This part carries an electronics box beside a nutrunner's torque sensor, and anchors the screws of the spindle's mounting flange. Distances run outward from the spindle's axis, and rearward from the steel lug it seats on.

- Two M5 screws come through the lug 30 mm out, 10.3 mm to each side, and reach 13.5 mm past it.
- A 36 mm sleeve surrounds the axis, with the sensor inside. A 4 mm slot in it, on the block's centre line, runs from the lug to 14 mm back and lets the sensor's lead out.
- A flange 23 mm behind the lug twists slightly under torque and reaches 57 mm out. Nothing stiff may touch it; a foam strip seals the gap.
- The box is 30 mm wide. Its four M3 screws lie 10.5 and 18.5 mm back, 7.5 mm to each side, and reach in 5 mm.
- A sensor lead, with its plug, passes through an 8 mm hole in the box, 12 mm back on the centre line.
- Silicone gel is poured round the sensor after assembly.

Yearly need: 300.

The block is 22 mm long, so it ends 1 mm short of the twisting flange and leaves that gap to the foam. Its outer face lies 58.5 mm out, which holds the box 1.5 mm clear of the flange's edge. An 18.1 mm radius hollows the inner end round the sleeve with 0.1 mm to spare.

The M5 threads are 15.5 mm deep and engage for 13.5 mm, 2.7 diameters, which suits aluminium. The M3 threads are 7 mm deep.

An 8 mm hole runs from the outer face to the sleeve and passes the lead's plug. An M3 countersunk hole in the side meets it, so gel can be poured in and the hole closed with a screw. Liquid sealant must first close the joint with the lug and the 0.1 mm gap round the sleeve, or the gel creeps out before it sets.

It is milled from 6061: light, and stiff as a solid block. Outline and M5 threads come from one side; the cross holes are drilled in a jig.

The part in CadQuery (millimetres):

```python
"""Amplifier block."""

import cadquery as cq


def both(x, y):
    return [(x, -y), (x, y)]


LEAD = 0.3  # lead-in at holes, seats and spigots
PITCH = {2: 0.4, 2.5: 0.45, 3: 0.5, 4: 0.7, 5: 0.8, 6: 1, 16: 1.5}
SUNK_HEAD = 6.72  # ISO 10642 M3
FOAM_GAP = 1
FLANGE_THICK, LUG_THICK, NECK_LENGTH, TUBE_FLANGE_THICK = 12, 10, 14, 9
Z_LUG = FLANGE_THICK
Z_NECK = Z_LUG + LUG_THICK
Z_TUBE_FLANGE = Z_NECK + NECK_LENGTH
Z_SENSOR_FLANGE = Z_TUBE_FLANGE + TUBE_FLANGE_THICK
FLANGE_SCREWS = both(30, 10.3)  # M5
SLEEVE_D = 36
LEAD_HOLE = 8
Z_LEAD_HOLE = 34
BLOCK_HEIGHT, BLOCK_START, BLOCK_END, BLOCK_LENGTH = 30, 11.5, 58.5, Z_SENSOR_FLANGE - FOAM_GAP - Z_NECK
BOX_SCREWS = both(10.5, 7.5) + both(18.5, 7.5)  # M3
BOX_LEAD_HOLE = (Z_LEAD_HOLE - Z_NECK, 0)
POTTING_SCREW_AT = 47  # M3 countersunk, closes the hole through which lead and gauges are potted in silicone gel
FLANGE_THREAD = 15.5
BOX_THREAD = 7
POTTING_THREAD = 9.5

# Mouths of the holes; each normal points out of the metal, local x runs along x, z and x
FRONT = cq.Workplane(cq.Plane((0, 0, 0), (1, 0, 0), (0, 0, -1)))
END = cq.Workplane(cq.Plane((BLOCK_END, 0, 0), (0, 0, 1), (1, 0, 0)))
POTTING_MOUTH = cq.Workplane("XZ", origin=(POTTING_SCREW_AT, -BLOCK_HEIGHT / 2, BOX_LEAD_HOLE[0]))

sleeve = cq.Workplane("XY").circle(SLEEVE_D / 2 + 0.1).extrude(BLOCK_LENGTH)

block = (
    cq.Workplane("XY")
    .moveTo((BLOCK_START + BLOCK_END) / 2, 0)
    .rect(BLOCK_END - BLOCK_START, BLOCK_HEIGHT)
    .extrude(BLOCK_LENGTH)
    .cut(sleeve)
)

# Blind threads; the core hole is two pitches deeper
block = (
    block.copyWorkplane(FRONT)
    .pushPoints(FLANGE_SCREWS)
    .cskHole(5, 5 + 2 * LEAD, 90, FLANGE_THREAD)
    .pushPoints(FLANGE_SCREWS)
    .hole(5 - PITCH[5], FLANGE_THREAD + 2 * PITCH[5])
)
block = (
    block.copyWorkplane(END)
    .pushPoints(BOX_SCREWS)
    .hole(3, BOX_THREAD)
    .pushPoints(BOX_SCREWS)
    .hole(3 - PITCH[3], BOX_THREAD + 2 * PITCH[3])
    .pushPoints([BOX_LEAD_HOLE])
    .hole(LEAD_HOLE, BLOCK_END - BLOCK_START)
)
block = (
    block.copyWorkplane(POTTING_MOUTH)
    .pushPoints([(0, 0)])
    .cskHole(3, SUNK_HEAD, 90, POTTING_THREAD)
    .pushPoints([(0, 0)])
    .hole(3 - PITCH[3], BLOCK_HEIGHT / 2)
)

result = block
```
